Through the middle of a robot's first joint runs a tube that keeps nine loose wires off a fast shaft and carries the output's angle back to an encoder; 1,000 are needed a year. Measured back from the floor of the dish in the output flange, it is held in a 20.05 mm bore from 1 to 9.5 mm, behind a recess 23.2 mm wide and 1 mm deep; it runs in a bearing of 20 mm bore from 109 to 113 mm, and ends in an encoder ring of 20 mm bore (N6) from 113 to 115.5 mm. Between them a shaft with a 21.5 mm bore spins round it at 2,600 rpm, the wires twist by 170 degrees each way, and the tube can only be put in from the output side once the joint is closed.

The wires want the widest bore that the spinning shaft allows. A 20 mm outside leaves 0.75 mm to the shaft all round, and a 1.5 mm wall leaves a 17 mm bore. The tube carries almost no torque, so the wall needs only to stay round under the grinding wheel and the pressed ring.

I turn it from stainless steel 304, which needs no plating that would spoil a ground fit. The outside is one diameter, ground to k5, from the head to the far end. It slides through the flange with room for adhesive, then presses lightly into the bearing and takes the encoder ring tightly.

A head 23 mm wide and 1 mm thick drops into the flange's recess. It sets the depth, ends flush, and gives an anvil something to bear on while the ring is pressed on. The total length is 115.5 mm, so the rear end is flush with the ring. The bore's edges are chamfered, 0.6 mm at the output and 0.3 mm at the rear, where the wires bend over them.

The model, in build123d:

```python
"""Base centre tube. Its z points to the output, and the floor of the output flange's dish is at z = 25."""

from types import SimpleNamespace
from build123d import *

SNUG = 0.004  # the ground outside is so much over its nominal radius, within k5, for the light press into the bearing
DRIVE_SIZES = dict(
    prefix=("", "Wrist "), gear=("25", "17"), wrist=(False, True), roll=(False, False), last=(False, False), longer=(0, 0), taller=(0, 0),
    rim_r=(62.5, 46), spigot_r=(54, 39), race_out=(53, 38), race_in=(45, 30), neck_r=(47.5, 32.5), seal_r=(50.5, 35.5), chamber_r=(44, 31),
    top=(30, 20), dish=(20, 14), dish_r=(31, 30.5), seal_top=(16.5, 15), race_top=(12, 11), race_foot=(4, 3), recess_r=(32, 22.5),
    main_bearing=(("CRBS 908 V, 90 x 106 x 8", 135), ("CRBS 608 V, 60 x 76 x 8", 90)),
    spline_r=(42.5, 30), spline_top=(1, 0.5), spline_foot=(-7, -5.5), cup_r=(31, 21.5), cup_boss=(2.5, 1.8), plate=(5.5, 4), shaft_seal=((16, 4), (10.5, 3)),
    sensor_top=(-19, -13), sensor_foot=(-27, -19), sensor_step=(1.5, 1), hub_r=(25, 17), hub_bore=(15, 9.5), diaphragm_r=(23, 15.5),
    spoke=(14, 9), waist=(11, 7), waist_end=(37.5, 26), diamond=(4.5, 3), diamond_r=(33, 23), gauge_r=(29.5, 19.75),
    sensor_board_r=(38, 26), tab=(12, 11.5),
    shaft_r=(12.5, 7.5), shrink=(0.022, 0.017), shaft_bore=(10.75, 6.4), drift_r=(11.5, 6.8), shaft_end=(-45, -31), collar_r=(21, 14),
    front=(8, 5.2), front_bearing=((18.5, 7), (12, 5)), rear_bearing=((21, 7), (13.5, 4)),
    motor_flange=(-33, -24), stator_top=(-31.5, -22), stator_foot=(-53.5, -36), winding=(4.5, 3), motor_back=(-59.5, -41),
    rotor_bore=(18, 11.5), tail_r=(15, 10), tail_end=(-74, -52.5), tube_bearing_r=(13.5, 9), tube_r=(10, 6), tube_bore=(8.5, 5),
    brake_r=(26, 18), brake_foot=(-71, -49.5), brake_case_r=(35, 29), brake_rating=((4, 0.9), (3, 0.4)), lead_r=(30.5, 21), lead_hole=(7, 5.5),
    motor_track=((18, 22), (13.5, 17)), board=(-78, -55.5), board_r=(40, 30), tie=((25, -20), (20.5, -25)), bus=(29.5, 22), pegs=((0, 7.7, 3), (4.2, 7.5, 1.7)),
    mount=((12, 58.5, 15), (8, 42.5, 22.5)), mount_screw=((4, 25), (3, 20)),
    keep=((2, 58.5, 90), (2, 42.5, 90)), keep_screw=((3, 8), (3, 8)),
    spline=((12, 37.5, 15), (8, 27, 22.5)), spline_screw=((4, 25), (3, 18)),
    cup=((8, 20.5, 22.5), (6, 13.7, 30)), cup_screw=((4, 16), (3, 12)),
    stack=((12, 49.5, 15), (8, 34.5, 22.5)), stack_screw=((4, 20), (3, 16)),
    wave=((3, 17.5, 0), (3, 11.3, 0)), wave_screw=((3, 8), (2, 6)),
    brake=((3, 30.5, 30), (3, 21.5, 30)), brake_screw=((3, 16), (2.5, 12)),
    post=((3, 30.5, 0), (3, 26, 0)), post_screw=((3, 5), (2.5, 5)),
    output=((12, 37.5, 0), (8, 35.5, 22.5)), output_screw=((4, 12), (3, 8)),
    dowel=((3, 8), (2, 6)), output_dowel=((1, 50.5, 0), (1, 35.5, 0)), mount_dowel=((1, 58.5, 0), (1, 42.5, 0)),
)
LARGE, SMALL = (SimpleNamespace(own={}, **{name: sizes[k] for name, sizes in DRIVE_SIZES.items()}) for k in (0, 1))


def variant(s, prefix, own, **sizes):
    """A drive that differs from another in those sizes, and so has those pieces of its own."""
    return SimpleNamespace(**vars(s) | sizes | dict(own=s.own | dict.fromkeys(own, prefix)))


ROLL = variant(LARGE, "Roll ", ["Output flange", "Stop screw"], roll=True, top=33, output_dowel=(1, 45, 15))
SHOULDER = variant(LARGE, "Shoulder ", ["Bearing housing", "Input shaft", "Centre tube", "Brake body", "Brake disc"], gear="25 long", longer=14, spline_foot=-9, brake_rating=(5, 1.5))
TALLER = 5
FIRST = variant(SHOULDER, "Base ", ["Bearing housing", "Output flange", "Centre tube", "Main bearing", "Outer shim", "Inner shim", "Drive screw", "Spline screw", "Stop screw"],
                roll=True, taller=TALLER, race_out=55, race_in=42.5, main_bearing=("85 x 110 x 13, C 16 kN, C0 33 kN", 330), output_dowel=ROLL.output_dowel,
                mount_screw=(4, 30), spline_screw=(4, 30), **{name: getattr(ROLL, name) + TALLER for name in ("race_top", "seal_top", "dish", "top")})


def half(*points):
    """Half the section of a turned shape, from corners (radius, z) or (radius, z, chamfer)."""
    corners = []
    for before, corner, after in zip(points[-1:] + points[:-1], points, points[1:] + points[:1]):
        here = Vector(corner[0], 0, corner[1])
        corners += [here + (Vector(p[0], 0, p[1]) - here).normalized() * corner[2] for p in (before, after)] if corner[2:] else [here]
    return Face(Wire.make_polygon(corners))


s = FIRST

foot = s.board + 1.5 - s.longer
with BuildPart() as part:
    revolve(half((s.tube_bore, foot, 0.3), (s.tube_r + SNUG, foot, 0.3), (s.tube_r + SNUG, s.dish - 1), (s.tube_r + 1.5, s.dish - 1),
                 (s.tube_r + 1.5, s.dish), (s.tube_bore, s.dish, 0.6)), Axis.Z)

result = part.part
```
